In a slim linear slide, a steel slider runs on balls between the two walls of an aluminium channel. Aluminium cannot bear the balls, so each wall needs a hard track.

Sizes across are from the slide's centre line; heights are from the ball centres.
- Balls: 4 mm, centres at 16.0. One row a side must carry load up, down and sideways.
- Slider's flank: at 15.6.
- Wall face at 17.3, with a milled seat in it, 5.84 high about the ball centres and 21.22 deep at its back.
- Moving with the slider at ball height: a plastic tongue reaching 18.65, 3.1 high at 16.4 and narrowing to 1.1 from 18.4 on, and a 0.8 mm wire reaching 19.5.
- The end pieces stand 317 apart.
- The slider enters from one end, with its balls in.

Load on each track: 74 N down and 4.8 N m of pitching. 800 a year.

Ball contact calls for hardened bearing steel, 100Cr6. Flat bar is grooved while soft, then hardened. Its back and edges are ground first and the raceway from them, so the track's place follows from the seat.

The section is 4.8 × 5.8 mm. It leaves 0.02 mm round it for adhesive, which avoids screw holes in so small a bar. The front stands at 16.4, 0.8 from the slider. A cutter leaves a radius in the seat's corners: one of 0.2 mm would hold a sharp-edged bar 0.09 mm too near the slider and jam the balls. Both back edges have a 0.3 mm chamfer, which clears it.

The raceway is a gothic arch of 2.08 mm radius, 0.52 of the ball. It touches each ball on two flanks at 45 degrees, so one row resists load up, down and towards its own wall. The row opposite resists the other way.

Behind it a slot 1.5 mm wide runs back to 19.7. It clears the tongue's tip by 0.2 mm above and below, but only by 0.1 mm at the slot's mouth, where the tongue is thicker. It clears the wire by 0.2 mm behind; 1.5 mm of steel remains. At both ends the track opens by 0.5 mm over the last 4 mm, to lead the balls in. The length of 316.4 leaves 0.3 at each end.

The model, in build123d:

```python
"""E rail insert, for the +y wall. x runs along the slide, y from its centre line, z up from the channel's underside; the ball centres are at z = 11."""

import math
from build123d import *

BENCH = {"A": (151, 358), "B": (-39, 203), "C": (0, 80), "D": (294, -83.5), "E": (89.5, -208)}
LENGTH = {"A": 478, "B": 536, "C": 503, "D": 289, "E": 376}
PLATE = {"A": 9, "B": 9, "C": 17, "D": 24, "E": 12}  # thickness of the end plates


def pair(half, middle=0):
    return (middle - half, middle + half)


END_GAP = 0.3  # at each end of a sawn piece that lies between the end plates
E_HOUSING = 47
E_INSERT_Y, E_INSERT_H = (16.4, 21.2), 5.8
E_INSERT_CHAMFER = 0.3  # on the back edges, to clear the radius that a cutter leaves in the seat's corners
E_BALL_D = 4
E_BALL_Z = 11
E_RACE_Y = 16
E_ARCH_R, E_CONTACT = 0.52 * E_BALL_D, 45  # gothic arch raceways
E_RELIEF, E_ENTRY = (1.5, 19.7), (4, 0.5)  # the insert's slot for tongue and wire: width, root; its lead-in: length, depth
BODY = {m: (E_HOUSING if m == "E" else PLATE[m], LENGTH[m] - PLATE[m]) for m in BENCH}  # where each base begins and ends
CUT = Mode.SUBTRACT


def box(xs, ys, zs, radius=0, about=Axis.Z, mode=Mode.ADD):
    """A block or pocket between limits, with its edges along one axis rounded."""
    with BuildPart() as block:
        with Locations(tuple(sum(s) / 2 for s in (xs, ys, zs))):
            Box(*(abs(s[1] - s[0]) for s in (xs, ys, zs)))
        if radius:
            fillet(block.edges().filter_by(about), radius)
    add(block.part, mode=mode)


def rod(places, d, depth, mode=CUT):
    with Locations(*places):
        Cylinder(d / 2, depth, align=(Align.CENTER, Align.CENTER, Align.MAX), mode=mode)


def sawn(m):
    return (BODY[m][0] + END_GAP, BODY[m][1] - END_GAP)


def raceway(y, toward, x0, x1):
    """A gothic arch for the balls at y, with its root toward +y or -y: what two circles share, each touching a ball on one flank."""
    shift = E_ARCH_R - E_BALL_D / 2
    with BuildSketch(Plane.YZ.offset(x0)) as section:
        for angle, mode in ((E_CONTACT, Mode.ADD), (-E_CONTACT, Mode.INTERSECT)):
            with Locations((y - toward * shift * math.cos(math.radians(angle)), E_BALL_Z - shift * math.sin(math.radians(angle)))):
                Circle(E_ARCH_R, mode=mode)
    extrude(section.sketch, x1 - x0, mode=CUT)


def e_entries():
    """The axis of the lead-in at each end of an insert, from its mouth inward."""
    length, depth = E_ENTRY
    return [[(x - way * length, E_RACE_Y + 2 * depth, E_BALL_Z), (x + way * 1.5 * length, E_RACE_Y - depth / 2, E_BALL_Z)] for x, way in zip(sawn("E"), (1, -1))]


width, root = E_RELIEF
with BuildPart() as bar:
    box(sawn("E"), E_INSERT_Y, pair(E_INSERT_H / 2, E_BALL_Z))
    chamfer(bar.edges().filter_by(Axis.X).group_by(Axis.Y)[-1], E_INSERT_CHAMFER)
    raceway(E_RACE_Y, 1, *BODY["E"])
    with BuildSketch(Plane.YZ) as slot:
        with Locations((E_RACE_Y, E_BALL_Z)):
            SlotOverall(2 * (root - E_RACE_Y), width)
    extrude(slot.sketch, LENGTH["E"], mode=CUT)
    for mouth, inner in (map(Vector, ends) for ends in e_entries()):
        rod([Plane(mouth, z_dir=mouth - inner).location], E_BALL_D, (mouth - inner).length)

result = bar.part
```
